The moving half of a camera gimbal's roll joint, 100 a year. Datum: the joint's axis and the front face of its front bearing, z into the fixed barrel.

The shaft has a 10.53 mm seat and an 18 mm flange at z = -3.4. Its nut draws the rotor against the bearing's inner ring (12.9 mm outside) with 2 kN. A motor magnet ring, 40.95 mm outside, sits from z = 1.5 to 8.5. The barrel is 47 mm outside and 44.4 mm inside, and its end is at z = 0.

For the end stops the barrel has a groove on a 20.5 mm radius, 3.2 mm wide, from z = 10 to 12, spanning 128 degrees each way to its end centres. At mid-travel the groove's middle lies 90 degrees clockwise from the camera arm, seen from the barrel. Travel must be 45 degrees each way.

Behind, a camera arm 14 mm wide and 9 mm thick comes in from one side, with M2.5 screws 16.5 mm out and 3.5 mm to each side. A 47 mm cap needs M2.5 threads 18 mm out, square to the arm. A shock tips the joint with 7 N m. Spray occurs.

Nearly every face is round about one axis, so the rotor is turned from 6061-T6; the pocket for the arm, the stop and the threads are milled after.

A 3 mm web carries the load. In its middle a 12.6 mm boss stands 0.4 mm proud, so only that bears on the bearing's inner ring. The 2 kN clamp resists tipping with at least 2 kN x 6.3 mm = 12.6 N m, above the 7 N m of the shock.

In front, a skirt of 43.4 mm holds the magnet ring and runs 0.5 mm inside the barrel. The step from skirt to body leaves a narrow, turned gap against spray. The stop is a piece of the skirt left longer, up to z = 11.7. It spans 83 degrees each way, and 128 - 83 leaves the 45.

Behind the web, a pocket 9 mm deep, open on one side, takes the arm. The arm's threads use the web's full 3 mm, and two bosses carry the cap's screws.

The part in OpenSCAD (millimetres):

```openscad
// Roll rotor.

$fn = 192;
eps = 0.01;

BARREL_D = 47;
BARREL_WALL = 1.3;
WEB_FROM = 10;
JOINT_GAP = 0.4;
ROTOR_WEB = 3;
ROTOR_L = 12;
SKIRT_D = 43.4;
MAGNET_D = 41;
SKIRT_L = 8.5;
ROTOR_BACK = -JOINT_GAP - ROTOR_L;
ROTOR_FLOOR = -JOINT_GAP - ROTOR_WEB;
SHAFT_SEAT = 10.5;
ROTOR_BOSS = 12.6;
ROTOR_LEAD = 0.5;
CAP_SCREWS = [[0, -18], [0, 18]];
CAP_BOSS = 5.4;
CAP_THREAD = 6;
TONGUE_SCREWS = [[16.5, -3.5], [16.5, 3.5]];
LINK_W = 14;
ROLL_RANGE = 45;
STOP_R = 20.5;
STOP_W = 3.2;
STOP_DEPTH = 2;
STOP_PLAY = 0.3;
ARM_GROOVE = 128;
PITCH = 0.45;  // M2.5

// A blind thread down from z = 0, over its deeper core hole.
module tapped(d, depth) {
    core = (d - PITCH) / 2;
    bottom = -depth - 2 * PITCH;
    rotate_extrude()
        polygon([
            [0, eps], [0, bottom - 0.6 * core], [core, bottom],
            [core, -depth], [d / 2, -depth], [d / 2, eps]
        ]);
}

// The outline of a screw boss that runs out into the wall of a round pocket.
module wall_boss(at, d) {
    rotate(atan2(at[1], at[0]))
        hull()
            for (x = [0, 10])
                translate([norm(at) + x, 0])
                    circle(d = d);
}

// The pocket behind the rotor's web: round two screw bosses, and open where an arm comes in.
module joint_room(d, blend = 1.7) {
    bore = d - 2 * BARREL_WALL;
    // bosses blended into the wall
    offset(r = blend)
        offset(delta = -blend)
            difference() {
                circle(d = bore);
                for (at = CAP_SCREWS)
                    wall_boss(at, CAP_BOSS);
            }
    translate([0, -(LINK_W + 0.1) / 2])
        square([d, LINK_W + 0.1]);
}

// A round-ended arc on the circle of the end stops; half counts to the centres of its ends.
module stop_arc(middle, half, width = STOP_W) {
    steps = 96;
    angles = [for (i = [0:steps]) middle - half + 2 * half * i / steps];
    polygon(concat(
        [for (a = angles) (STOP_R + width / 2) * [cos(a), sin(a)]],
        [for (i = [steps:-1:0]) (STOP_R - width / 2) * [cos(angles[i]), sin(angles[i])]]
    ));
    for (a = [middle - half, middle + half])
        translate(STOP_R * [cos(a), sin(a)])
            circle(d = width);
}

ROTOR_OUTSIDE = [
    [SKIRT_D / 2, -JOINT_GAP],
    [BARREL_D / 2, -JOINT_GAP],
    [BARREL_D / 2, ROTOR_BACK]
];
ROTOR_INSIDE = [
    [MAGNET_D / 2 - 1, -JOINT_GAP],
    [MAGNET_D / 2 - 1, 1.5],
    [MAGNET_D / 2, 1.5]
];
ROTOR_HUB = [
    [SHAFT_SEAT / 2 + ROTOR_LEAD, ROTOR_BACK],
    [SHAFT_SEAT / 2 + ROTOR_LEAD, ROTOR_FLOOR],
    [SHAFT_SEAT / 2, ROTOR_FLOOR + ROTOR_LEAD],
    [SHAFT_SEAT / 2, 0]
];
// only the boss bears on the bearing
ROTOR_RELIEF = [
    [ROTOR_BOSS / 2, 0],
    [ROTOR_BOSS / 2, -JOINT_GAP]
];
ARM_LUG_TOP = WEB_FROM + STOP_DEPTH - STOP_PLAY;

module lug() {
    translate([0, 0, SKIRT_L - 1])
        linear_extrude(ARM_LUG_TOP - SKIRT_L + 1)
            intersection() {
                difference() {
                    circle(d = SKIRT_D);
                    circle(d = MAGNET_D);
                }
                stop_arc(-90, ARM_GROOVE - ROLL_RANGE);
            }
}

difference() {
    union() {
        rotate_extrude()
            polygon(concat(
                [[SKIRT_D / 2, SKIRT_L]],
                ROTOR_OUTSIDE,
                ROTOR_HUB,
                ROTOR_RELIEF,
                ROTOR_INSIDE,
                [[MAGNET_D / 2, SKIRT_L]]
            ));
        lug();
    }
    translate([0, 0, ROTOR_FLOOR])
        mirror([0, 0, 1])
            linear_extrude(ROTOR_L)
                joint_room(BARREL_D);
    for (at = CAP_SCREWS)
        translate([at[0], at[1], ROTOR_BACK])
            rotate([180, 0, 0])
                tapped(2.5, CAP_THREAD);
    for (at = TONGUE_SCREWS)
        translate([at[0], at[1], ROTOR_FLOOR - eps])
            cylinder(r = 1.25, h = ROTOR_WEB + 2 * eps);
}
```
